Fixed base of a palletizing robot, between stand and swing gearbox. Datum: swing axis at the stand's top; x forward, y left, mm.

- Stand: flat plate with a 420 cable hole; M20 threads at (±240, ±340), (340, ±240), (−340, −240), (−255, 280); 12 dowels at (0, −345), (345, 110).
- Gearbox: flange 560 across, seated at z 185; spigot 460 × 70 deep; 24 M12 on 520.
- Stop lever, 30 thick, swings at y 285 to 315 on a 20 pin at x 0, z 52. Buffer pins at x ±50, z 54.5. It leans up to 37.5° each way and must then be backed.
- The turret's dog sweeps radius 286 to 311 down to z 150, and can hit the lever with 150 kN.
- Position switch at (351, −100), z 178: two M6, 72 apart, square to the radius. Its lead goes into the drum.
- Connector box on the left face, y 145: four M6, 76 × 52, about x −337, z 101, and an M6 earth screw at x −337, z 128. Cables go from it to the axis.
- Zeroing: with the turret facing forward, a 10 pin through it at (−322, −20) enters a reamed hole in the base.
- Lifting: four M16 eye bolts, 27 long under the collar, at (302, ±302), (−302, −302), (−175, 335). Under each, the stand has a recess 20 across and 4 deep.
- Load: 20 kN m tilt, 9 kN m twist.
- 300 a year.

A drum, a cable duct, stop walls and a switch post in one stiff piece suit a sand casting in ductile iron. A core forms the inside.

The drum has a radius of 283 at its foot and, with its draft, 281 where the dog sweeps past. That leaves 5 mm between them. Its wall is 18. In the plain ring, 20 kN m gives 20 × 10⁶ / (π × 274² × 18) = 5 MPa, so stiffness and sound casting set the wall.

The foot is 760 square and 28 thick. A 4 mm relief in the shape of a cross leaves it standing on its four corners, where the bolts are, so it can't rock on its middle. The gearbox spigot gets a milled seat with a little play.

Two walls hold the stop's pins at both sides of the lever. Between them, sloping anvils catch the leaning lever on its flank, so the dog's blow goes into the casting and not only into the pin. The duct opens to the rear under a cover and to the left into the connector box.

The part in CadQuery (millimetres):

```python
"""Base."""

import math
import cadquery as cq


def polar(r, angle, about=(0, 0)):
    return (about[0] + r * math.cos(math.radians(angle)), about[1] + r * math.sin(math.radians(angle)))


def shifted(p, by, angle=0):
    """The point p, turned by angle about the origin and then moved."""
    return polar(p[1], angle + 90, polar(p[0], angle, by))


def heading(a, b):
    return math.degrees(math.atan2(b[1] - a[1], b[0] - a[0]))


def around(points, centres, angle=0):
    return [shifted(p, c, angle) for c in centres for p in points]


def circle(d, count, start=0, about=(0, 0)):
    return [polar(d / 2, start + 360 * k / count, about) for k in range(count)]


def corners(w, h, about=(0, 0)):
    return [(about[0] + a * w / 2, about[1] + b * h / 2) for a, b in ((-1, -1), (1, -1), (1, 1), (-1, 1))]


def spot(side, level, p):
    """The point at that level of the side's axis; p holds the two other coordinates, in the order x, y, z."""
    k = "XYZ".index(side[1])
    return (*p[:k], level, *p[k:])


def on(side, level, p=(0, 0)):
    """A place on a face that looks toward that side, with its z pointing out."""
    x_dir = (0, 1, 0) if side[1] == "X" else (1, 0, 0)
    return cq.Location(cq.Plane(spot(side, level, p), x_dir, spot(side, int(side[0] + "1"), (0, 0))))


DRAFT, STOCK, LEAD_IN = 1.5, 3, 0.8
PITCH = {3: 0.5, 4: 0.7, 5: 0.8, 6: 1, 8: 1.25, 10: 1.5, 12: 1.75, 16: 2, 20: 2.5, 24: 3}
TOOLING = 8  # holes by which castings and plates are screwed to the machine's table
REDUCER_REAR, CASE_HOLES = 460, circle(520, 24, 7.5)
ZERO_PIN = 10
SWING_ZERO = (-322, -20)
BASE_SIDE, BASE_FOOT, BASE_PARTING, DRUM_R, DRUM_TOP, DRUM_WALL = 760, 28, 14, 283, 185, 18
BOLT_FACE, RELIEF, RELIEF_HALF = BASE_FOOT - 2, 4, 205  # the foot stands on its four corners
FLARE_R, FLARE_TOP = 305, 60
BASE_BOLTS = [*corners(680, 480)[:3], (-255, 280), *corners(480, 680)]  # the fourth stands clear of the connector box
BASE_DOWELS = [(0, -345), (345, 110)]
LIFTING_EYES = [*corners(604, 604)[:3], (-175, 335)]  # the fourth stands beside the connector box
DUCT_END, DUCT_HALF, DUCT_TOP, ZERO_BOSS = -398, 145, 140, 7
DUCT_SCREWS = [(y, z) for y in (-132, 132) for z in (24, 72, 120)]
BOX_AT = (-357, 111)
BOX_HOLE, BOX_SCREWS, EARTH_AT = (20, -20), corners(76, 52, (20, -10)), (20, 17)
POST_AT, POST_TOP = (351, -100), 178
SWITCH_SCREWS, SWITCH_TURN = [(0, -36), (0, 36)], heading((0, 0), POST_AT)
STOP_PIVOT = (0, 52)
STOP_HALF = 20
STOP_LEAN = 34
STOP_RING = 40
STOP_INNER, STOP_THICK, STOP_WALL, STOP_WALL_TOP, STOP_WALL_HALF = 285, 30, 342, 144, 130
ANVIL_LEAN, ANVIL_FOOT, ANVIL_SEAT = 37.5, 71, (97, 130)
STOP_BUFFERS = [shifted((30, way * (STOP_HALF + STOP_RING / 2)), STOP_PIVOT, 90 + way * STOP_LEAN) for way in (-1, 1)]
STOP_SCREWS, LEAD_HOLE = [STOP_PIVOT, *STOP_BUFFERS], (0, 75)
GATE_FACE, GATE_WIDTH, GATE_HEIGHT = BASE_SIDE / 2 + 2, 80, 16


def rounded(x0, x1, y0, y1, r):
    sketch = cq.Sketch().push([((x0 + x1) / 2, (y0 + y1) / 2)]).rect(x1 - x0, y1 - y0).reset()
    return sketch.vertices().fillet(r).reset() if r else sketch


def disc(r, at=(0, 0)):
    return cq.Sketch().push([at]).circle(r).reset()


def slab(sketch, low, high, widest, edge=5, draft=DRAFT):
    """A cast body between two levels: drafted both ways from its widest level, with rounded upper edges."""
    level = cq.Workplane("XY", origin=(0, 0, widest))
    body = level.placeSketch(sketch).extrude(high - widest, taper=draft)
    if edge:
        body = body.faces(">Z").edges().fillet(edge)
    if low < widest:
        lower = level.placeSketch(sketch).extrude(widest - low, taper=draft)
        body = body.union(lower.mirror("XY", (0, 0, widest)))
    return body


def spun(points):
    """A solid of revolution about Z through (radius, z) points."""
    return cq.Workplane("XZ").polyline(points).close().revolve(360, (0, 0, 0), (0, 1, 0))


def block(x0, x1, y0, y1, z0, z1):
    return cq.Workplane("XY").box(x1 - x0, y1 - y0, z1 - z0, centered=False).translate((x0, y0, z0))


def placed(tool, side, level, at):
    """Copies of a tool whose mouth is at z = 0 and which comes from +z."""
    return cq.Workplane("XY").newObject([tool.val().moved(on(side, level, p)) for p in at])


def seat(d, depth):
    """A bore to H7, with a lead-in."""
    r = d / 2
    return spun([(0, 0), (r + LEAD_IN, 0), (r, -LEAD_IN), (r, -depth), (0, -depth)])


def sink(d, depth):
    """A hole that ends in the drill's point."""
    r = d / 2
    return spun([(0, 0), (r, 0), (r, -depth), (0, -depth - 0.6 * r)])


def tap(d, depth):
    r = d / 2
    core, end = r - PITCH[d] / 2, depth + 3 * PITCH[d]
    return spun([(0, 0), (r, 0), (r, -depth), (core, -depth), (core, -end), (0, -end - 0.36 * core)])


def pilot_seat(d):
    """A milled seat, with play, for a pilot that lines up no two shafts."""
    return d + (0.16 if d > 300 else 0.13 if d > 150 else 0.08)


def anvil():
    """It stands between the stop's walls, and its sloping face takes the stop's flank."""
    low, top = (shifted((along, -STOP_HALF), STOP_PIVOT, 90 - ANVIL_LEAN) for along in ANVIL_SEAT)
    nodes = [(ANVIL_FOOT, BASE_PARTING), (STOP_WALL_HALF - 8, BASE_PARTING), (STOP_WALL_HALF - 12, top[1]), top, low]
    return cq.Workplane("XZ").polyline(nodes).close().extrude((STOP_THICK + 20) / 2, both=True)


def base_skin():
    half = BASE_SIDE / 2
    base = slab(rounded(-half, half, -half, half, 130), -STOCK, BASE_FOOT, BASE_PARTING)
    base = base.union(spun([(0, BASE_FOOT), (FLARE_R, BASE_FOOT), (DRUM_R - 2, FLARE_TOP), (0, FLARE_TOP)]))
    base = base.edges().filter(lambda e: e.geomType() == "CIRCLE" and abs(e.radius() - FLARE_R) < 0.1).fillet(10)
    base = base.cut(block(-100, 100, 250, STOP_WALL, BASE_FOOT, FLARE_TOP))  # the flare ends at the swing stop's walls
    base = base.union(slab(disc(DRUM_R), BASE_PARTING, DRUM_TOP + STOCK, BASE_PARTING, 0, 1))
    base = base.union(slab(rounded(DUCT_END - 6, -200, -DUCT_HALF - 4, DUCT_HALF + 4, 8), -STOCK, DUCT_TOP, BASE_PARTING, 6))
    post = rounded(POST_AT[0] - 27, POST_AT[0] + 27, POST_AT[1] - 60, POST_AT[1] + 60, 14)
    base = base.union(slab(post, BASE_PARTING, POST_TOP + STOCK, BASE_PARTING, 0))
    for inner, outer in ((246, STOP_INNER - 0.5), (STOP_INNER + STOP_THICK + 0.5, STOP_WALL)):
        wall = rounded(-STOP_WALL_HALF, STOP_WALL_HALF, inner, outer, 10)
        base = base.union(slab(wall, BASE_PARTING, STOP_WALL_TOP, BASE_PARTING, 5, 1))
    for turn in (0, 180):
        base = base.union(anvil().rotate((0, 0, 0), (0, 0, 1), turn).translate((0, STOP_INNER + STOP_THICK / 2, 0)))
    base = base.union(slab(disc(14, SWING_ZERO), DUCT_TOP - 4, DUCT_TOP + ZERO_BOSS, DUCT_TOP - 4, 2))
    gate = slab(
        rounded(-GATE_WIDTH / 2, GATE_WIDTH / 2, GATE_FACE - 30, GATE_FACE + 10, 2),
        BASE_PARTING - GATE_HEIGHT / 2, BASE_PARTING + GATE_HEIGHT / 2, BASE_PARTING, 0, 3,
    )
    base = base.union(gate.cut(block(-200, 200, GATE_FACE, GATE_FACE + 20, -50, 50)))
    for w, h in ((half + 50, RELIEF_HALF), (RELIEF_HALF, half + 50)):
        base = base.cut(slab(rounded(-w, w, -h, h, 0), -STOCK - 1, RELIEF, -STOCK - 1, 0, 15))
    return base


def base_room():
    """The inside of drum and cable duct, open below, to the rear and to the connector box."""
    x, z = shifted(BOX_HOLE, BOX_AT)
    return (
        slab(disc(DRUM_R - DRUM_WALL), -45, DRUM_TOP - 34, BASE_PARTING, 12, 1)
        .union(slab(disc(REDUCER_REAR / 2 - STOCK), 140, DRUM_TOP + 45, 140, 0))
        .union(slab(rounded(DUCT_END - 30, -150, 24 - DUCT_HALF, DUCT_HALF - 24, 12), BASE_PARTING, DUCT_TOP - 12, BASE_PARTING, 6))
        .union(cq.Workplane("XZ", origin=(x, DUCT_HALF, z)).circle(30).extrude(35, both=True))
    )


def base_casting():
    # the core forms the two cover faces, so they have no draft
    return (
        base_skin()
        .cut(base_room())
        .cut(block(DUCT_END - 20, DUCT_END, -160, 160, -10, 150))
        .cut(block(DUCT_END - 20, -276, DUCT_HALF, DUCT_HALF + 10, BASE_FOOT + 6, 150))
    )


def level(z):
    return cq.Workplane("XY", origin=(0, 0, z))


part = base_casting()

# faces
part = (
    part.cut(level(0).pushPoints(corners(590, 590)).rect(200, 200).extrude(-8))
    .cut(level(DRUM_TOP).circle(DRUM_R + 5).extrude(8))
    .cut(level(POST_TOP).center(*POST_AT).rect(76, 140).extrude(8))
    .cut(level(BOLT_FACE).pushPoints(BASE_BOLTS + LIFTING_EYES).circle(42 / 2).extrude(3))
)

# seats
part = (
    part.cut(placed(seat(12, BASE_FOOT - RELIEF), "-Z", RELIEF, BASE_DOWELS))
    .cut(placed(seat(pilot_seat(REDUCER_REAR), 40), "+Z", DRUM_TOP, [(0, 0)]))
    .cut(placed(seat(ZERO_PIN, 12), "+Z", DUCT_TOP + ZERO_BOSS, [SWING_ZERO]))
)

# drilled holes
part = (
    part.cut(placed(sink(20.5, 60), "+Y", STOP_WALL, STOP_SCREWS))
    .cut(level(BASE_FOOT).pushPoints(corners(120, 700) + corners(700, 350)).circle(TOOLING / 2).extrude(-BASE_FOOT - STOCK))
    .cut(cq.Workplane("YZ", origin=(DRUM_R, 0, 0)).center(*LEAD_HOLE).circle(18 / 2).extrude(-24))
    .cut(level(0).pushPoints(BASE_BOLTS).circle(22 / 2).extrude(BASE_FOOT))
)

# tapped holes
part = (
    part.cut(placed(tap(6, 12), "-X", DUCT_END, DUCT_SCREWS))
    .cut(placed(tap(6, 14), "+Y", DUCT_HALF, around([*BOX_SCREWS, EARTH_AT], [BOX_AT])))
    .cut(cq.Workplane("XZ", origin=(0, STOP_WALL - 60, 0)).pushPoints(STOP_SCREWS).circle(16 / 2).extrude(36))
    .cut(placed(tap(12, 24), "+Z", DRUM_TOP, CASE_HOLES))
    .cut(level(0).pushPoints(LIFTING_EYES).circle(16 / 2).extrude(BASE_FOOT))
    .cut(placed(tap(6, 12), "+Z", POST_TOP, around(SWITCH_SCREWS, [POST_AT], SWITCH_TURN)))
)

result = part
```
